Inside a robot's hollow cast arm, a cable harness is held by clips that no hand can reach with a spanner. This part holds one clip; it is attached to the harness first, drawn in with it, and then fixed from outside the arm.

Datum: the point on its face over which the harness runs, with the harness along y.
- Clip: bought, 3 mm thick and 15 mm wide, for a 20 mm harness. Its M6 × 12 screw stands at (21, 0).
- Arm wall: 8 mm thick, with two clearance holes for M6 × 16 screws at (21, ±15). The part lies flat against the inside of this wall.
- No screw may stick out beyond the part on either face.
- It holds some 300 mm of swinging harness.
- Dry, closed room. 800 a year, two per robot.

The job is really that of three captive nuts in a row, so one tapped plate does it. The clip screw enters from one face and the two wall screws from the other.

Thickness follows from the screws. The clip screw has 12 − 3 = 9 mm to bury and the wall screws 16 − 8 = 8 mm. At 10 mm neither comes out at the far side, and all have more than one diameter of thread.

The outline is a triangle with 8 mm corner radii: one corner under the harness, which supports the clip's ring, and two round the wall screws. Each thread has 5 mm of metal round it (4.5 mm at the faces), and no pointed corner can catch the harness while both are drawn in. The edges of both faces are broken by 0.5 mm all round: square, as the laser leaves them, they could cut its sleeve.

Laser-cut S235, edges broken by 0.5 mm on both faces, tapped M6 three times through, then zinc-plated.

The model, in build123d:

```python
"""Clip plate."""

import math
from typing import NamedTuple
from build123d import *

def polar(radius, angle, at=(0, 0)):
    return (at[0] + radius * math.cos(math.radians(angle)), at[1] + radius * math.sin(math.radians(angle)))


def grid(us, vs):
    return [(u, v) for u in us for v in vs]


def both(v):
    return (-v, v)


G18 = 9.728  # ISO 228 G1/8
PITCH = {3: 0.5, 4: 0.7, 5: 0.8, 6: 1, 8: 1.25, 10: 1.5, 12: 1.75, 16: 2, G18: 0.907}
DRILL_POINT, RUN_OUT, REAM_RUN_OUT, LEAD = 140, 3, 1, 0.5
CLIP_REACH = 11
TRUNK_D = 20
ARM_CLIP_Y = 219
ARM_LAND_Y = 229
CLIP_PLATE_SPAN = 30
EDGE_BREAK = 0.5  # square edges could cut the harness's sleeve
CUT = Mode.SUBTRACT


def level(axis, w):
    """The sketch plane square to an axis at w. Its u, v are y, z on "X"; x, z on "Y"; x, y on "Z". A slanted axis is a Plane."""
    if isinstance(axis, Plane):
        return axis.offset(w)
    return {"X": Plane.YZ.offset(w), "Y": Plane.XZ.offset(-w), "Z": Plane.XY.offset(w)}[axis]


def spot(axis, at, w):
    return level(axis, w).from_local_coords((at[0], at[1], 0))


def way(axis, a=0, b=1):
    """The direction from level a to level b."""
    return (level(axis, b).origin - level(axis, a).origin).normalized()


def tangents(outline):
    """For each corner circle of an outline, the points where the edge meets and leaves it."""
    lines = []
    for (u0, v0, r0), (u1, v1, r1) in zip(outline, outline[1:] + outline[:1]):
        a = math.atan2(v1 - v0, u1 - u0) - math.acos((r0 - r1) / math.hypot(u1 - u0, v1 - v0))
        lines.append((polar(r0, math.degrees(a), (u0, v0)), polar(r1, math.degrees(a), (u1, v1))))
    return [(lines[k - 1][1], lines[k][0]) for k in range(len(outline))]


def sketch(outline, plane=Plane.XY):
    if len(outline) == 1:
        u, v, r = outline[0]
        return plane * Face(Wire.make_circle(r, Plane((u, v, 0))))
    edges, ends = [], tangents(outline)
    for (u, v, r), (meets, leaves), (onward, _) in zip(outline, ends, ends[1:] + ends[:1]):
        if math.dist(meets, leaves) > 1e-6:
            a, b = (math.degrees(math.atan2(p[1] - v, p[0] - u)) for p in (meets, leaves))
            half = (b - a) % 360 / 2 if r > 0 else -((a - b) % 360) / 2
            edges.append(Edge.make_three_point_arc(meets, polar(abs(r), a + half, (u, v)), leaves))
        edges.append(Edge.make_line(leaves, onward))
    return plane * Face(Wire(edges))


def pad(axis, outline, a, b, mode=Mode.ADD):
    """Extrudes an outline from level a to level b."""
    return extrude(sketch(outline, level(axis, a)), abs(b - a), dir=way(axis, a, b), mode=mode)


def half_section(axis, profile, at):
    plane = Plane(spot(axis, at, 0), x_dir=level(axis, 0).x_dir, z_dir=level(axis, 0).x_dir.cross(way(axis)))
    corners = []
    for before, here, after in zip(profile[-1:] + profile[:-1], profile, profile[1:] + profile[:1]):
        tip = Vector(here[:2])
        back, on = ((Vector(p[:2]) - tip).normalized() for p in (before, after))
        half, r = math.radians(back.get_angle(on)) / 2, here[2] if len(here) > 2 else 0
        corners.append([tip + back * (r / math.tan(half)), tip + (back + on).normalized() * (r / math.sin(half) - r), tip + on * (r / math.tan(half))] if r else [tip])
    edges = []
    for here, after in zip(corners, corners[1:] + corners[:1]):
        if len(here) > 1:
            edges.append(Edge.make_three_point_arc(*here))
        edges.append(Edge.make_line(here[-1], after[0]))
    return plane * Face(Wire(edges))


class Pocket(NamedTuple):
    """All that lies inside an outline is milled away from top to floor."""
    name: str
    axis: object
    outline: list
    top: float
    floor: float
    band: float = math.inf  # the metal reaches only this far in from the outline


class Drilled(NamedTuple):
    name: str
    axis: object
    places: list
    d: float
    top: float
    floor: float
    reamed: bool = False


class Tapped(NamedTuple):
    """The thread reaches floor, and the tap drill RUN_OUT pitches further."""
    name: str
    axis: object
    places: list
    d: float
    top: float
    floor: float


def tap_drill(d):
    return round(d - PITCH[d] + 0.01, 1)


def ream_drill(d):
    return round(d) - (0.2 if d < 13 else 0.5)


def shifted(places, by):
    return [(u + by[0], v + by[1], *rest) for u, v, *rest in places]


def cut_profile(cut):
    """The section of a round cut, as (radius, depth)."""
    r, deep, cone = cut.d / 2, abs(cut.floor - cut.top), math.tan(math.radians(90 - DRILL_POINT / 2))
    if isinstance(cut, Tapped):
        core, end = tap_drill(cut.d) / 2, deep + RUN_OUT * PITCH[cut.d]
        return [(0, 0), (r, 0), (r, deep), (core, deep), (core, end), (0, end + core * cone)]
    if isinstance(cut, Drilled) and cut.reamed:
        core, end = ream_drill(cut.d) / 2, deep + REAM_RUN_OUT
        return [(0, 0), (r, 0), (r, deep), (core, deep), (core, end), (0, end + core * cone)]
    if isinstance(cut, Drilled):
        return [(0, 0), (r, 0), (r, deep), (0, deep + r * cone)]
    if cut.spigot:
        return [(r, 0), (r, deep), (cut.spigot / 2, deep), *([(cut.spigot / 2, LEAD), (cut.spigot / 2 - LEAD, 0)] if cut.fit else [(cut.spigot / 2, 0)])]
    return [(0, 0), *([(r + LEAD, 0), (r, LEAD)] if cut.fit else [(r, 0)]), (r, deep), (0, deep)]


def machine(cuts):
    """Takes seats, pockets and holes out of the part that is being built."""
    for cut in cuts:
        if isinstance(cut, Pocket):
            pad(cut.axis, cut.outline, cut.top, cut.floor, CUT)
            continue
        profile = [(r, cut.top + math.copysign(deep, cut.floor - cut.top)) for r, deep in cut_profile(cut)]
        add([Solid.revolve(half_section(cut.axis, profile, at), 360, Axis(spot(cut.axis, at, 0), way(cut.axis))) for at in cut.places], mode=CUT)


def clip_screw(at, angle, d=TRUNK_D):
    """Where the screw of a cable clip stands, if its tab points along angle."""
    return polar(d / 2 + CLIP_REACH, angle, at)


CLIP_TAB = clip_screw((0, 0), 0)
CLIP_PLATE_SCREWS = shifted(grid([0], both(CLIP_PLATE_SPAN / 2)), CLIP_TAB)
CLIP_PLATE = [(0, 0, 8), *((*at, 8) for at in CLIP_PLATE_SCREWS)]


class Flat(NamedTuple):
    """A piece cut from sheet, lying on z = 0: its outline, thickness, and the outlines of its holes."""
    outline: list
    thick: float
    holes: list = []


CLIP_PLATE_FLAT = Flat(CLIP_PLATE, ARM_LAND_Y - ARM_CLIP_Y)
CLIP_PLATE_CUTS = [Tapped("threads", "Z", [CLIP_TAB, *CLIP_PLATE_SCREWS], 6, CLIP_PLATE_FLAT.thick, -2)]
flat = CLIP_PLATE_FLAT
cuts = CLIP_PLATE_CUTS

with BuildPart() as piece:
    pad("Z", flat.outline, 0, flat.thick)
    chamfer(piece.edges().filter_by(Axis.Z, reverse=True), EDGE_BREAK)  # the outline on both faces
    for hole in flat.holes:
        pad("Z", hole, 0, flat.thick, CUT)
    machine(cuts)

result = piece.part
```
